This shell joins an actuator's gear cover to its lid and carries the circuit board. Origin: output axis at the valve neck's foot; x across, y rearward, z up, in mm.
- Cover below: top at z 113 for y 38, falling 3.5° rearward. A groove in it holds a like gasket for this shell's plain lower edge, and its lip, 2.8 mm inside the outline, rises 1.3 mm into this shell. Lid above: seam z 128.5. Outline of both: x ±33, y 39.5–113.5.
- Upper seam: 1 mm gasket, squeezed to 0.65.
- 2.9 screws pass upward from columns ending at z 116: (−25, 64), (25, 48.5), (±26, 105.5).
- Motor, 24.4 across, at (0.2, 90.4), top z 127.1; its plug must pass upward.
- Board: underside z 135; 2.2 screws at (−12, 66), (16, 51), (−15, 104), (16.5, 97).
- Rod, 2.85, at (16, 87.6), sliding 4 down, with a 6 mm magnet and its clip reaching z 134.3. The lid's O-ring rests at z 136.
- Hold the 3.2 mm lead sleeve near (15, 70).
- IP54, 0–50 °C; 50,000 a year.

A 2 mm shelf at the upper seam divides gears from electronics and stiffens the walls, which taper from 2.8 to 2.5 mm. I mould it in PC-ABS V0, parted at the shelf.

The gasket lies in a groove 0.65 mm deep. Outside it a 0.8 mm land meets the lid, so the screws cannot squeeze the sponge further. A lip 1.3 mm high centres the lid. Columns 6.3 mm across reach down to z 116 and take the screws' pull.

The motor's hole is 25.6 mm across, so the plug goes up through it before the frame is seated. The board stands on posts 6.5 mm above the shelf, which leaves room for the leads. A turret round the rod gives the magnet a 7 mm bore and ends at z 136 as the O-ring's floor.

A hook and a rib, 3 mm apart, squeeze the lead sleeve by 0.2 mm, so a pull does not reach the motor. A window under the hook lets the mould's core form it without a slide.

The model, in CadQuery:

```python
"""Motor frame."""

from math import cos, radians, sin, tan
import cadquery as cq

HOOD_END = 38
MODULE_FRONT = 39.5
TAIL = 113.5
MODULE_X = 33
FACET_X = 26.5
DECK = 113
SEAM = 128.5
DECK_FALL = 3.5
WALL = 2
MODULE_WALL = 2.7
GASKET_SQUEEZED = 0.65
GASKET_LAND = 0.8
ROD_SEAL_Z = 136
MESHES = [(0.8, 14, 54, 127), (0.6, 15, 40, 55), (0.6, 18, 45, 57), (0.6, 18, 48, 58), (0.6, 18, 48, 84), (0.5, 14, 50, 170)]


def next_axis(at, mesh):
    module, pinion, wheel, bearing = mesh
    distance = module * (pinion + wheel) / 2
    return at[0] + distance * cos(radians(bearing)), at[1] + distance * sin(radians(bearing))


AXES = [(0, 0)]
for mesh in MESHES:
    AXES.append(next_axis(AXES[-1], mesh))
*_, RELEASE, MOTOR = AXES
MODULE_SCREWS = [(-25, 64), (25, 48.5), (-26, 105.5), (26, 105.5)]
BOARD_SCREWS = [(-12, 66), (16, 51), (-15, 104), (16.5, 97)]
COLUMN_TOP = 116
MOTOR_D = 24.4
BOARD_Z = 135
WIRE_CLIP, CLIP_X, CLIP_Y, CLIP_WINDOW, CLIP_DRAFT, CLIP_GAP = (15, 70), 2.9, 2.5, 0.1, 4, 3  # it squeezes a sleeved bundle of 3.2
DECK_PLANE = cq.Plane((0, HOOD_END, DECK), (1, 0, 0), (0, sin(radians(DECK_FALL)), cos(radians(DECK_FALL))))


def rect(x0, x1, y0, y1, r=0):
    return [(x0, y0, r), (x1, y0, r), (x1, y1, r), (x0, y1, r)]


def both_sides(half):
    return half + [(-x, *rest) for x, *rest in reversed(half)]


def inset(corners, by):
    points, moved = [cq.Vector(c[0], c[1], 0) for c in corners], []
    for k, (x, y, *r) in enumerate(corners):
        a, b = (points[k] - points[k - 1]).normalized(), (points[(k + 1) % len(points)] - points[k]).normalized()
        step = (a + b) * (by / (1 + a.dot(b)))
        radius = max(r[0] - (by if a.cross(b).z > 0 else -by), 1.2) if any(r) else 0
        moved.append((x - step.y, y + step.x, radius))
    return moved


MODULE_PLAN = both_sides([(FACET_X, MODULE_FRONT), (MODULE_X, MODULE_FRONT + 1.5, 2), (MODULE_X, TAIL, 3)])


def outline(corners):
    sketch = cq.Sketch().polygon([c[:2] for c in corners + corners[:1]])
    for x, y, *r in corners:
        if any(r):
            sketch = sketch.reset().vertices(cq.selectors.NearestToPointSelector((x, y, 0))).fillet(r[0])
    return sketch.reset()


def pad(corners, start, end, draft=0):
    """An outline extruded from start to end along z; it narrows by the draft on its way."""
    if draft < 0:  # drawn at its wide end
        corners = inset(corners, abs(end - start) * tan(radians(draft)))
        start, end, draft = end, start, -draft
    return cq.Workplane("XY", origin=(0, 0, start)).placeSketch(outline(corners)).extrude(end - start, taper=draft)


def placed(body, places):
    return cq.Workplane("XY").pushPoints(places).eachpoint(lambda place: body.val().moved(place))


def turned(profile, places=((0, 0),)):
    """A profile of (diameter, z), revolved about an upright axis at each place."""
    corners = [(0, profile[0][1]), *[(d / 2, z) for d, z in profile], (0, profile[-1][1])]
    return placed(cq.Workplane("XZ").polyline(corners).close().revolve(360, (0, 0, 0), (0, 1, 0)), places)


def boss(d, start, end, places=((0, 0),), draft=0):
    return turned([(d, start), (d - 2 * abs(end - start) * tan(radians(draft)), end)], places)


def band(plan, width, z0, z1):
    return pad(plan, z0, z1).cut(pad(inset(plan, width), z0, z1))


def gasket_seat(body, z):
    """A groove for the gasket, and inside it a lip that centres the next shell"""
    groove_width = MODULE_WALL + 0.1 - GASKET_LAND
    plan = inset(MODULE_PLAN, GASKET_LAND + groove_width)
    lip = (
        pad(plan, z, z + 1.3, 5)
        .cut(pad(inset(plan, 1.2), z, z + 1.3, -5))
        .cut(placed(pad(rect(-9, 9, -9, 9), z, z + 1.3, -5), MODULE_SCREWS))
    )
    return body.cut(band(inset(MODULE_PLAN, GASKET_LAND), groove_width, z - GASKET_SQUEEZED, z)).union(lip)


def wire_clip(body):
    """A hook over a window in the shelf, and a rib that faces it. The sleeve of the motor's leads is pressed down between them"""
    side, top, tip = CLIP_GAP / 2, CLIP_GAP + 1.8, CLIP_WINDOW - CLIP_GAP * tan(radians(CLIP_DRAFT))
    slot = [(-side, 0), (side, 0, 1), (side + 0.1, top - 1), (side + 0.5, top), (tip - 1, top), (tip, top - 1), (tip, CLIP_GAP), (0.1 - side, CLIP_GAP, 1)]
    place = (*WIRE_CLIP, SEAM)
    return (
        body.union(pad(rect(-CLIP_X, CLIP_X, -CLIP_Y, CLIP_Y), 0, top, CLIP_DRAFT).translate(place))
        .cut(cq.Workplane("XZ").placeSketch(outline(slot)).extrude(CLIP_Y, both=True).translate(place))
        .cut(pad(rect(-side, CLIP_WINDOW, -CLIP_Y, CLIP_Y), 0, -WALL, -CLIP_DRAFT).translate(place))
    )


part = (
    pad(MODULE_PLAN, SEAM, DECK - 6, 0.5)
    .cut(pad(inset(MODULE_PLAN, MODULE_WALL + 0.1), SEAM - WALL, DECK - 6, -0.5))
    .cut(cq.Workplane(DECK_PLANE).rect(200, 200).extrude(-20))
)
part = gasket_seat(part, SEAM)  # the shelf and all on it
part = (
    part.union(boss(6.3, COLUMN_TOP, SEAM - WALL, MODULE_SCREWS, -0.5))
    .cut(boss(3.3, SEAM, COLUMN_TOP, MODULE_SCREWS, -0.5))
    .union(boss(4.8, BOARD_Z, SEAM, BOARD_SCREWS, -1))
    .cut(boss(1.75, BOARD_Z, SEAM, BOARD_SCREWS))
    .union(boss(9.8, ROD_SEAL_Z, SEAM, [RELEASE], -0.5))  # a turret over the magnet carries the rod's seal
    .cut(turned([(7.2, SEAM - WALL), (7, ROD_SEAL_Z - 1.2), (3.4, ROD_SEAL_Z - 1.2), (3.4, ROD_SEAL_Z)], [RELEASE]))
    .cut(boss(MOTOR_D + 1.2, SEAM, SEAM - WALL, [MOTOR]))  # the motor's plug is passed up through it
)
result = wire_clip(part)
```
